Between a skimmer's foot and the tank lid lies a plate that also holds the belt's tail assembly. Datum: x = 0 at the foot's middle, y = 0 at the housing front, y positive to the rear.

- Foot: 114 wide, y = 4 to 108. Its 12.7 × 7.9 slots for the 1/4-20 lid bolts are at x = ±48.5, y = 47.5. Its 7.9 holes, for joining this plate, are at x = ±48.5, y = 89.5.
- Tail tube: 25 outside, axis at (-19, -33), with two tenons, front and rear, 4 wide and reaching from 9.75 to 12.5 from the axis. Behind it stands a 4 thick gusset, whose 4 wide tenon is at y = -6.5.
- Belt: strands at x = -38 and 0, from y = -58.4 to -7.6. It slides on from the front, around the tube.

A spring pushes up at the tube with 99 N. A 100 N knock can strike 142 below the plate, from any side. Coolant, oil. 1,500 a year.

The belt leaves a 38 mm gap, and it must slide on from the front. So the plate has a nose 32 mm wide that reaches forward between the strands, with 3 mm free on each side and a round tip.

A sideways knock twists this nose with 100 × (142 + 2) = 14,400 N·mm. At 4 mm thickness, and without the gusset's help, that gives about 92 MPa in shear, or 160 MPa equivalent, against a yield of 205 MPa for stainless 316. Fillets of 8 mm lead it into the main plate, 118 × 104 mm.

A knock from behind bends the nose upward, and the spring adds to it: 14,400 + 99 × 37 = about 18,100 N·mm at the main plate's front edge. The bare 32 × 4 mm section would reach about 212 MPa there, over the yield, so the nose needs its gusset. Welded along the underside, the gusset is still 7.5 mm deep at that edge and brings the stress down to about 136 MPa.

The plate is laser cut and stays flat. Mortises 4.15 mm wide place tube and gusset for welding. The lid bolts pass through slots like the foot's. Two 6 mm holes take clinched M6 studs, and their play in the foot's 7.9 mm holes lets the fitter trim how the belt tracks.

The part in OpenSCAD (millimetres):

```openscad
// Tension plate. Its front and rear edges are lined up with the foot's before the nuts are
// tightened; the studs' play trims the belt's track.

$fn = 96;

M6 = 6;
FOOT_Y = 4;
BOLT_PITCH = 97;
SLOT_Y = 47.5;
STUD_Y = 89.5;
SLOT_L = 12.7;  // 1/2 x 5/16 in, for 1/4-20 UNC bolts into the tank
SLOT_W = 7.9;
DEPTH = 108;
CORNER_R = 3;
PULLEY_Y = -2;
PULLEY_L = 62;
BARREL_D = 38;
BELT_Y = PULLEY_Y - PULLEY_L / 2;
PLATE_T = 4;
PLATE_W = 118;
NOSE_W = 32;
NOSE_FILLET = 8;
GUSSET = 28;
TENON_W = 4;
TENON_PLAY = 0.15;
TUBE_D = 25;
eps = 0.01;

mortise = TENON_W + TENON_PLAY;

module slot(length, width) {
    hull()
        for (s = [-1, 1])
            translate([s * (length - width) / 2, 0])
                circle(d = width);
}

module outline() {
    // round the inner corners between the plate and the nose
    offset(r = -NOSE_FILLET) offset(delta = NOSE_FILLET)
        union() {
            translate([-PLATE_W / 2, FOOT_Y])
                offset(r = CORNER_R) offset(delta = -CORNER_R)
                    square([PLATE_W, DEPTH - FOOT_Y]);
            // the nose, inside the belt's loop
            translate([-BARREL_D / 2, 0])
                rotate(90)
                    slot(-2 * BELT_Y + NOSE_W, NOSE_W);
        }
}

module openings() {
    for (x = [-BOLT_PITCH / 2, BOLT_PITCH / 2]) {
        translate([x, SLOT_Y])
            slot(SLOT_L, SLOT_W);
        translate([x, STUD_Y])
            circle(d = M6);
    }
    translate([-BARREL_D / 2, BELT_Y]) {
        for (s = [-1, 1])
            translate([0, s * (TUBE_D - TENON_W) / 2])
                square(mortise, center = true);
        translate([0, (TUBE_D + GUSSET) / 2])
            square([PLATE_T + TENON_PLAY, mortise], center = true);
    }
}

difference() {
    linear_extrude(PLATE_T)
        outline();
    translate([0, 0, -eps])
        linear_extrude(PLATE_T + 2 * eps)
            openings();
}
```
